The front end of a small servo motor centres it on a machine and holds its front bearing; 20,000 are needed a year. Measured from the mounting face, the machine takes a 60 j6 pilot 2.5 mm high and four M5 screws on a 75 mm circle at 45°; a bearing 35 mm outside and 11 wide starts 6.5 mm behind the face, goes in from the front and must be locked both ways, with room ahead of it for a 7 mm wide shaft seal; and at 9 mm a 70 mm square housing follows, with a 61 mm bore, 4.5 mm channels at (±30, ±17.2) for M4 screws put in from the front, and a 4.2 mm hole at (-17.2, -30) for a 4 mm dowel. The bearing brings 340 N sideways and the motor 4.74 Nm, the joint must keep dust out, and live coils start 20 mm behind the face at radii above 21.4 mm, and 20.8 mm behind it further in, down to 18.6 mm.

Twenty thousand a year pays for a die casting in A380, with only the fits and joint faces turned. The bearing sits in a 35 mm bore against a shoulder at 17.5 mm, and a groove for a retaining ring locks it from the front. Ahead of the groove 7.4 mm of bore stay free for the seal.

Its hub has 3.25 mm of wall. The nose slopes at 45° to 36 mm, which keeps about 2 mm from the nearest wire. A 4 mm floor and six ribs carry the hub's load out to the rim, and pins core the rim where it would be thick.

The M4 heads sink into counterbores 4.4 mm deep, 0.4 below the mounting face, with 4.6 mm of metal under them. A spigot 4 mm long centres the housing. Its groove leaves 0.8 mm for a 1 mm O-ring, a squeeze of a fifth.

The model, in FreeCAD:

```python
"""Front flange."""

import math
import FreeCAD as App
import Part
from FreeCAD import Vector

frame = 70
corner_r = 6
flange_end = 9
stock, draft, core_draft = 0.4, 1, 2  # castings: machining stock, draft outside and on cores
lead_in, spigot_play = 0.5, 0.04
pilot_d, pilot_h, bolt_circle, bolt_hole = 60, 2.5, 75, 5.8
front_bearing, front_bearing_at = (15, 21.4, 35, 11), 6.5  # 6202 C3, sealed, in a J6 seat: bore, inner ring, outside, width
front_bearing_end, shoulder_bore = front_bearing_at + front_bearing[3], 29
clip_groove_d = 37
clip_groove_w = 1.6
front_hub_d, front_hub_end, hub_nose_d, flange_floor = 41.5, 19, 36, 1.5  # the nose slopes away from the coil ends
flange_edge = 0.6
flange_ribs, flange_rib_w, flange_rib_top = 6, 2.6, 8
rim_core_spots, rim_core_d, rim_core_l = ((31.5, 10.5), (31.5, -10.5)), 3.5, 7
spigot_l, spigot_wall = 4, 3
gland_depth = 0.8
gland_w = 1.4
gland_from = 1.3
front_bore = 61
tie_spot = (30, 17.2)
tie_hole = 4.5
tie_head_hole = 7.5
tie_seat = 4.4
dowel_spot = (-17.2, -30)
dowel_d = 4
dowel_l = 8
Z = Vector(0, 0, 1)


def pinwheel(*spots):
    """The spots and their copies at each quarter turn."""
    return [(x * c - y * s, x * s + y * c) for c, s in ((1, 0), (0, 1), (-1, 0), (0, -1)) for x, y in spots]


def lean(height, angle=core_draft):
    return height * math.tan(math.radians(angle))


def turned(*points):
    """A half section of (radius, height) points, revolved about z."""
    corners = [Vector(r, 0, z) for r, z in points]
    return Part.Face(Part.makePolygon(corners + corners[:1])).revolve(Vector(0, 0, 0), Z, 360)


def rounded_square(centre, r, z):
    """A square outline at height z; its corner arcs are centred at +-centre."""
    edges = []
    for angle in (0, 90, 180, 270):
        turn = App.Rotation(Z, angle)
        middle = turn.multVec(Vector(centre, centre, z))
        edges.append(Part.makeCircle(r, middle, Z, angle, angle + 90))
        edges.append(Part.makeLine(turn.multVec(Vector(centre, centre + r, z)), turn.multVec(Vector(-centre, centre + r, z))))
    return Part.Wire(edges)


def circles_at(shape, z):
    """The circular edges at height z."""
    return [e for e in shape.Edges if abs(e.CenterOfMass.z - z) < 0.01 and isinstance(e.Curve, Part.Circle)]


def spigot_waste(bore, face, way):
    """What is turned away round a spigot with its O-ring gland; way is the side on which it stands."""
    r, root, inside = (bore - spigot_play) / 2, bore / 2 - gland_depth, bore / 2 - spigot_wall - 1
    points = [(frame, 0), (r, 0), (r, gland_from), (root, gland_from), (root, gland_from + gland_w), (r, gland_from + gland_w),
              (r, spigot_l - lead_in), (r - lead_in, spigot_l), (inside, spigot_l), (inside, spigot_l + 1), (frame, spigot_l + 1)]
    return turned(*[(x, face + way * h) for x, h in points])


tie_spots = [(a * tie_spot[0], b * tie_spot[1]) for a, b in ((1, 1), (-1, 1), (-1, -1), (1, -1))]
bolt_at = bolt_circle / 2 * math.sqrt(0.5)
bolt_spots = pinwheel((bolt_at, bolt_at))


def flange_casting():
    back, front, tip = flange_end + stock, -pilot_h - stock, flange_end + spigot_l + stock
    spigot_r, wall_r, hub_r, hub_top = front_bore / 2 + stock, front_bore / 2 - spigot_wall, front_hub_d / 2, front_hub_end + stock
    seat_r, seat_floor, nose_r, shoulder_r = front_bearing[2] / 2 - 0.25, front_bearing_end - stock, hub_nose_d / 2 - stock, shoulder_bore / 2 - stock

    corner_at = frame / 2 - corner_r
    casting = Part.makeLoft([rounded_square(corner_at, corner_r - lean(back + stock, draft), -stock),
                             rounded_square(corner_at, corner_r, back)], True, True)
    casting = casting.makeFillet(1.4, [e for e in casting.Edges if e.CenterOfMass.z < 0])
    pilot = turned((0, front), (pilot_d / 2 + stock, front), (pilot_d / 2 + stock + lean(pilot_h), -stock), (0, -stock))
    spigot = turned((0, back), (spigot_r + lean(spigot_l), back), (spigot_r, tip), (0, tip))
    casting = casting.fuse([pilot, spigot]).removeSplitter()
    casting = casting.cut(turned((0, flange_floor), (wall_r - lean(tip - flange_floor), flange_floor), (wall_r, tip), (0, tip)))
    hub = turned((0, flange_floor), (hub_r + lean(hub_top - flange_floor), flange_floor), (hub_r, hub_top - hub_r + nose_r), (nose_r, hub_top), (0, hub_top))
    casting = casting.fuse(hub).removeSplitter()
    casting = casting.makeFillet(1.5, circles_at(casting, flange_floor))

    outlines = []
    for inset, z in ((0, flange_floor - 1), (lean(flange_rib_top - flange_floor + 1), flange_rib_top)):
        x0, x1, y = hub_r - 1 + inset, wall_r + 1 - inset, flange_rib_w / 2 - inset
        outlines.append(Part.makePolygon([Vector(x0, -y, z), Vector(x1, -y, z), Vector(x1, y, z), Vector(x0, y, z), Vector(x0, -y, z)]))
    rib = Part.makeLoft(outlines, True, True)
    casting = casting.fuse([rib.rotated(Vector(0, 0, 0), Z, i * 360 / flange_ribs) for i in range(flange_ribs)]).removeSplitter()

    casting = casting.cut(turned((0, front), (seat_r, front), (seat_r - lean(seat_floor - front, 1.5), seat_floor),
                                 (shoulder_r - 0.2, seat_floor), (shoulder_r, hub_top), (0, hub_top)))
    casting = casting.makeFillet(0.8, [max(circles_at(casting, seat_floor), key=lambda e: e.Curve.Radius)])

    cores = [Part.makeCone(bolt_hole / 2 - 0.75, bolt_hole / 2 - 0.25, back + stock, Vector(x, y, -stock)) for x, y in bolt_spots]
    # pins core out the thick rim
    cores += [Part.makeCone(rim_core_d / 2 - lean(rim_core_l, 3), rim_core_d / 2, rim_core_l, Vector(x, y, back - rim_core_l))
              for x, y in tie_spots + pinwheel(*rim_core_spots)]
    dowel_core_l = dowel_l / 2 + 0.8
    cores += [Part.makeCone(rim_core_d / 2 - lean(dowel_l / 2, 3), rim_core_d / 2, dowel_core_l, Vector(y, x, back - dowel_core_l))
              for x, y in tie_spots]
    return casting.cut(cores)


seat_r, shoulder_r = front_bearing[2] / 2, shoulder_bore / 2
flange = flange_casting()
flange = flange.cut(turned((frame, 0), (pilot_d / 2, 0), (pilot_d / 2, lead_in - pilot_h), (pilot_d / 2 - lead_in, -pilot_h), (seat_r + lead_in, -pilot_h), (seat_r, lead_in - pilot_h),
                           (seat_r, front_bearing_end), (shoulder_r, front_bearing_end), (shoulder_r, front_hub_end), (frame, front_hub_end), (frame, front_hub_end + 1),
                           (0, front_hub_end + 1), (0, -pilot_h - 1), (frame, -pilot_h - 1)))
flange = flange.cut(spigot_waste(front_bore, flange_end, 1)).removeSplitter()
joint_face = [f for f in flange.Faces if f.BoundBox.ZMin > flange_end - 0.01 and f.BoundBox.ZMax < flange_end + 0.01][0]
flange = flange.makeChamfer(flange_edge, joint_face.OuterWire.Edges)
flange = flange.cut(Part.makeCylinder(clip_groove_d / 2, clip_groove_w, Vector(0, 0, front_bearing_at - clip_groove_w)))

below, through = -pilot_h - 1, pilot_h + front_hub_end + 2
holes = [Part.makeCylinder(bolt_hole / 2, through, Vector(x, y, below)) for x, y in bolt_spots]
for x, y in tie_spots:
    holes.append(Part.makeCylinder(tie_hole / 2, through, Vector(x, y, below)))
    holes.append(Part.makeCylinder(tie_head_hole / 2, tie_seat, Vector(x, y, 0)))
holes.append(Part.makeCylinder(dowel_d / 2, dowel_l / 2 + 0.5, Vector(*dowel_spot, flange_end), Vector(0, 0, -1)))
flange = flange.cut(holes).removeSplitter()

result = flange
Part.show(result)
```
